- Holds one servo of a crawler's leg and carries the fixed half of the idler opposite its output.
- Datum: centre of the servo's case, 40 (x) by 20 (y) by 37 mm (z). The output axis runs along z at x = 10, and the horn is at the -z end.
- Servo lugs: upper faces at z = -8.5, four holes on 48 x 10 mm.
- Idler: on the output axis, its 4.3 mm inner ring starting at z = 23.4 on a 3 mm long self-clinching M3 standoff (4.2 mm hole). The outer ring turns.
- Mounting face at y = -12.5, with M2.5 studs at z = ±6: at x = -13 and 3 on the body, or x = 3 and 13 on a bracket. Mirrored legs need the output and studs at opposite x.
- A bracket swings round the output, its inner faces 24.5 mm from the axis and at z = ±24.5.
- Servo leads are tied to the part.
- Torque: 0.65 N m in use, 2.4 N m stalled.
- Eight a year.

One part has to serve body and bracket, left and right, so its holes are symmetrical: eight for studs, of which four are used, and two for the idler's standoff. The spare standoff hole and the pair of 2.7 mm holes in each ear can take cable ties.

It is a C of 2 mm 5052-H32, laser-cut, folded and anodised. The lug holes are drilled in one jig with the idler's hole, because those two must line up. The upper flange ends at z = 22.4, which leaves the turning ring 1 mm clear.

The lower flange is cut away over 40.8 mm, so the 40 mm case passes between two tabs that meet the lugs. Round 2 mm reliefs end the cuts, and a tongue between them stands 0.5 mm behind the case. At stall each tab takes 2.4 N m / 48 mm = 50 N. The ears are then estimated at 170 MPa against a yield of 193 MPa, which is still to be tested.

CAD program (CadQuery, mm):

```python
"""Servo cradle."""

import cadquery as cq

RIGHT, LEFT = -1, 1
SIDES = (RIGHT, LEFT)
M25_CLEAR = 2.7
M3_CLEAR = 3.2
CLINCH_HOLE, STUD_D = 4.2, 2.5  # self-clinching M3 standoff and M2.5 stud
SERVO_W = 20
SERVO_MID = -10
LUG_L = 54
LUG_Z = -8.5
LUG_PITCH = (48, 10)
SHEET_T, SHEET_R = 2, 2
BRACKET_HALF = 26.5
CRADLE_BACK, FLANGE_L, FLANGE_Y = 12.5, 40, 11
EAR_Z, EAR_HOLE_Z, TAB_GAP = 14, (10, 0), 40.8
TONGUE_L, TONGUE_Z, RELIEF_Z = 36.8, -12, -4
STUD_X, STUD_Z = (3, 13), 6
IDLER_W = 4
IDLER_FLANGE_T = 0.9
IDLER_POST = 3
IDLER_TOP = BRACKET_HALF + IDLER_FLANGE_T
CRADLE_TOP = IDLER_TOP - IDLER_W - IDLER_POST + SHEET_T
STUD_HOLES = [(a * x, b * STUD_Z) for x in STUD_X for a in SIDES for b in SIDES]
EAR_HOLES = [(a * (LUG_PITCH[0] - 1) / 2, z) for a in SIDES for z in EAR_HOLE_Z]

cradle = (
    cq.Workplane("XY", origin=(0, -CRADLE_BACK, LUG_Z))
    .box(LUG_L, 2 * SERVO_W, CRADLE_TOP - LUG_Z, centered=(True, False, False))
    .edges("|X")
    .fillet(SHEET_R + SHEET_T)
    .faces("<X or >X")
    .shell(-SHEET_T)
)
flange = (
    cq.Workplane("XY", origin=(0, -CRADLE_BACK, EAR_Z))
    .box(FLANGE_L, FLANGE_Y + CRADLE_BACK, CRADLE_TOP - EAR_Z, centered=(True, False, False))
    .edges("|Z and >Y")
    .fillet(1)
)
ears = (
    cq.Workplane("XY", origin=(0, -CRADLE_BACK, LUG_Z))
    .box(LUG_L, SERVO_W / 2 + CRADLE_BACK, EAR_Z - LUG_Z, centered=(True, False, False))
    .edges("|Z and >Y")
    .fillet(1)
)
outline = flange.union(ears)
cradle = cradle.intersect(outline)

relief = (TAB_GAP - TONGUE_L) / 2
cradle = cradle.cut(
    cq.Workplane("XZ", origin=(0, 0, RELIEF_Z))
    .moveTo(0, -SERVO_W / 2)
    .rect(TAB_GAP, SERVO_W)
    .extrude(SERVO_W, both=True)
).cut(
    cq.Workplane("XZ", origin=(0, 0, RELIEF_Z))
    .rarray(TONGUE_L + relief, 1, 2, 1)
    .circle(relief / 2)
    .extrude(SERVO_W, both=True)
)

tongue = (
    cq.Workplane("XY", origin=(0, -CRADLE_BACK, TONGUE_Z))
    .box(TONGUE_L, SHEET_T, RELIEF_Z - TONGUE_Z, centered=(True, False, False))
    .edges("|Y and <Z")
    .fillet(1)
)
cradle = cradle.union(tongue)

back = cq.Workplane("XZ", origin=(0, -CRADLE_BACK, 0))
cradle = (
    cradle.cut(back.pushPoints(STUD_HOLES).circle(STUD_D / 2).extrude(-SHEET_T))
    .cut(back.pushPoints(EAR_HOLES).circle(M25_CLEAR / 2).extrude(-SHEET_T))
    .cut(
        cq.Workplane("XY", origin=(0, 0, CRADLE_TOP))
        .rarray(2 * -SERVO_MID, 1, 2, 1)
        .circle(CLINCH_HOLE / 2)
        .extrude(-SHEET_T)
    )
    .cut(
        cq.Workplane("XY", origin=(0, 0, LUG_Z))
        .rarray(*LUG_PITCH, 2, 2)
        .circle(M3_CLEAR / 2)
        .extrude(SHEET_T)
    )  # in one jig with the idler's hole
)

result = cradle
```
